A 3 ml syringe serves as the hydraulic cylinder in a model digger, and a pair of these carries it on a pivot. Zero is the pivot, a 2 mm steel shaft; x runs along the barrel.

The barrel's axis is at y = 14, so that its hose clears the shaft. The barrel is 10.8 mm in diameter and lies between the pair. Its finger flange, 1.5 mm thick and up to 12 mm high, is centred at x = 67 and sticks out 10.75 mm to each side. At x = 0 a 2.5 mm plywood cross plate joins the pair, with a plain tab 6 mm high centred on the barrel's axis.

Near the pivot, the pack swings in a 17 mm gap. The rod's end fitting comes back to x = 74.8. A hard push puts 4.6 N on each cheek along the barrel. Children assemble it without glue and have scissors. 80,000 a year.

The gap leaves 3.1 mm a side beyond the barrel, so 2.5 mm plywood fits with 0.6 mm to spare. It is laser cut.

The shape is an L: a shank 12 mm high along the barrel, and a lug 10 mm wide down to the pivot. The offset bends the shank beside the lug with 4.6 N x 14 mm = 64 N mm, or about 1.2 MPa with the direct load. A 3 mm radius eases the inside corner.

The flange drops into a slot of 1.8 x 12.2 mm and pushes on the solid wood behind it, so the nozzle end carries no thrust. The head round the slot is 14.5 mm high, because the shank's 12 mm couldn't contain it. It ends at x = 71, 3.8 mm short of the rod's fitting.

The head also makes a step at each edge. A cable tie drawn round the shanks just behind it clamps barrel, cross plate and cheeks, and can't slip forward.

The model, in CadQuery:

```python
"""Cradle cheek."""

import cadquery as cq

PLY = 2.5  # basswood model plywood; set to each batch's measured thickness, and the cross plate's slot follows
SLOT_W = PLY + 0.1
TAB_PLAY = 0.25
PLAIN_TAB = 6
PIVOT_D = 2.3
CRADLE_OFFSET, CHEEK_W, CHEEK_L = 14, 12, 71
LUG_W, LUG_END, LUG_R, LUG_ROOT_R, HEEL_R = 10, 6, 2.5, 3, 1
HEAD_W, HEAD_L, HEAD_TAPER, HEAD_R = 14.5, 8, 1.5, 0.5
FLANGE_AT, FLANGE_SLOT = 67, (1.8, 12.2)

low, high = CRADLE_OFFSET - CHEEK_W / 2, CRADLE_OFFSET + CHEEK_W / 2
head_low, head_high = CRADLE_OFFSET - HEAD_W / 2, CRADLE_OFFSET + HEAD_W / 2
head, neck, lug = CHEEK_L - HEAD_L, CHEEK_L - HEAD_L - HEAD_TAPER, LUG_W / 2

cheek = (
    cq.Workplane("XY")
    .polyline([(-lug, -LUG_END), (lug, -LUG_END), (lug, low), (neck, low), (head, head_low), (CHEEK_L, head_low),
               (CHEEK_L, head_high), (head, head_high), (neck, high), (-lug, high)])
    .close()
    .extrude(PLY / 2, both=True)
)
cheek = cheek.edges("|Z and <Y").fillet(LUG_R)
cheek = cheek.edges("|Z").edges(cq.selectors.NearestToPointSelector((lug, low, 0))).fillet(LUG_ROOT_R)
cheek = cheek.edges("|Z").edges(cq.selectors.NearestToPointSelector((-lug, high, 0))).fillet(HEEL_R)
cheek = cheek.edges("|Z and >X").fillet(HEAD_R)

cheek = (
    cheek.faces(">Z").workplane(origin=(0, 0, 0))
    .hole(PIVOT_D)
    .moveTo(0, CRADLE_OFFSET).rect(SLOT_W, PLAIN_TAB + TAB_PLAY)
    .moveTo(FLANGE_AT, CRADLE_OFFSET).rect(*FLANGE_SLOT)
    .cutThruAll()
)

result = cheek
```
